A micro servo turns a tilting beam through a coupling inside an upright arm. This bracket fixes the servo to the arm's outer face. Datum: the tilt axis at that face; z outward, y up.

- Arm: a 21.92 mm bore, free for 7 mm before a bearing's outer ring, which must not creep out. M3 threads at x ±10, y -17.
- Servo: body 22.8 x 12.2 mm, upright, centred at y -5.3, output on the tilt axis and facing the arm. Its ears, 32.3 mm long, lie from z 10.6 to 13.1, with holes 27.8 mm apart for 2.2 mm tapping screws.
- Coupling horn: 17 mm across, turning between z 2 and -5.2. The coupling takes axes up to 0.8 mm apart.
- Cover: 32 x 37.5 mm outside, 1.8 mm walls, centred at y -5.5, starting at z 2. M3 screws enter its sides at y -2.5, z 16.5.
- Torque: 0.31 N m stalled. Indoors.
- Two a year.

What matters is that servo and bearing share an axis. A spigot centres the bracket: 21.72 mm in the arm's 21.92 mm bore, and 6.7 mm long, so it ends 0.3 mm from the bearing's outer ring and keeps it in its seat. Its 19.2 mm bore gives the 17 mm horn 1.1 mm all round. With 0.1 mm of play at the spigot and 0.25 mm each way in the servo's pocket, which is 0.35 mm towards a corner, the two axes lie at most 0.45 mm apart, which the coupling takes.

The forces are small. At 0.31 N m the ear screws carry 0.31 / 0.0278 = 11 N each, so printed PETG serves.

The body is a block 10.6 mm high, on which the ears rest, with a pocket 0.25 mm larger than the servo on each side. Pilot holes of 1.9 mm take the tapping screws. The corners over the arm's screws are cut down to 8 mm, so their heads lie below the servo's ears.

A 2 mm foot matches the cover's outline and closes its open end. Two wings, 21 mm tall, hold inserts for the cover's screws. The bracket is printed on these wings, which leaves the spigot and the foot's face on top. It needs support under the block, which starts 10.4 mm above the bed, under the cut corners and the foot's rim, and in the pocket where the spigot crosses it.

The part in CadQuery (millimetres):

```python
"""Servo cradle. Its spigot centres it in the arm's bore, and keeps the bearing's outer ring in its seat."""

import cadquery as cq

UP = (True, True, False)


def both(points):
    """Each point and its mirror image across the first coordinate."""
    return [(side * x, *rest) for x, *rest in points for side in (1, -1)]


M3_CLEAR = 3.4
M3_INSERT = 4
INSERT_L = 4
SEAT_PRESS, LEAD_IN = 0.08, 0.4  # the arm's bearing seat is this much under size; the spigot's end has this chamfer
TILT_OD = 22
TILT_W = 7
TILT_SEAT = TILT_OD - SEAT_PRESS
FAR_SEAT_DEEP = 14
SERVO_L = 22.8
SERVO_W = 12.2
SERVO_EAR_T = 2.5
SERVO_PITCH = 27.8
SERVO_DOWN = 15.9
SERVO_AXIS = 6.1
SERVO_MID = SERVO_AXIS - SERVO_L / 2
EAR_PILOT_D = 1.9
EAR_PILOT_L = 8
SERVO_SCREWS = [SERVO_MID + side * SERVO_PITCH / 2 for side in (1, -1)]
BOX_W, BOX_H, BOX_L, BOX_MID = 32, 37.5, 30.5, -5.5
BOX_WALL, BOX_END, BOX_PLAY = 1.8, 1.25, 0.25
BOX_SCREW_Y, BOX_SCREW_Z = -2.5, 16.5
CRADLE_FOOT, CRADLE_SCREWS, CRADLE_STEP = 2, both([(10, -17)]), 8
SPIGOT_D, SPIGOT_BORE, SPIGOT_L, HORN_ROOM = TILT_SEAT - 0.2, 19.2, FAR_SEAT_DEEP - TILT_W - 0.3, 3
SERVO_SEAT = BOX_L - BOX_END - BOX_PLAY - SERVO_DOWN
WING_W, WING_L, WING_TOP = 7, 12, 21

wide, high, seat = BOX_W - 2 * (BOX_WALL + BOX_PLAY), BOX_H - 2 * (BOX_WALL + BOX_PLAY), SERVO_SEAT - SERVO_EAR_T

foot = (
    cq.Workplane("XY", origin=(0, BOX_MID, 0))
    .box(BOX_W, BOX_H, CRADLE_FOOT, centered=UP)
    .edges("|Z")
    .fillet(1.5)
)
block = cq.Workplane("XY", origin=(0, BOX_MID, 0)).box(wide, high, seat, centered=UP)
wings = (
    cq.Workplane("XY")
    .pushPoints(both([((wide - WING_W) / 2, BOX_SCREW_Y)]))
    .box(WING_W, WING_L, WING_TOP, centered=UP)
)
pocket = cq.Workplane("XY", origin=(0, SERVO_MID, 0)).box(SERVO_W + 0.5, SERVO_L + 0.5, seat, centered=UP)
spigot = cq.Workplane("XY").circle(SPIGOT_D / 2).extrude(-SPIGOT_L)
bore = cq.Workplane("XY", origin=(0, 0, HORN_ROOM)).circle(SPIGOT_BORE / 2).extrude(-(HORN_ROOM + SPIGOT_L))

cradle = (
    foot.union(block)
    .union(wings)
    .cut(pocket)
    .union(spigot)
    .cut(bore)
    .faces("<Z")
    .edges()
    .chamfer(LEAD_IN)
)

screws = cq.Workplane("XY", origin=(0, 0, CRADLE_STEP)).pushPoints(CRADLE_SCREWS)
cradle = cradle.cut(screws.box(9, 12, seat, centered=UP))
cradle = cradle.cut(screws.circle(M3_CLEAR / 2).extrude(-CRADLE_STEP))

pilots = (
    cq.Workplane("XY", origin=(0, 0, seat))
    .pushPoints([(0, y) for y in SERVO_SCREWS])
    .circle(EAR_PILOT_D / 2)
    .extrude(-EAR_PILOT_L)
)
cradle = cradle.cut(pilots)

for side in (1, -1):
    side_hole = (
        cq.Workplane("YZ", origin=(side * wide / 2, BOX_SCREW_Y, BOX_SCREW_Z))
        .circle(M3_INSERT / 2)
        .extrude(-side * (INSERT_L + 1))
    )
    cradle = cradle.cut(side_hole)

result = cradle
```
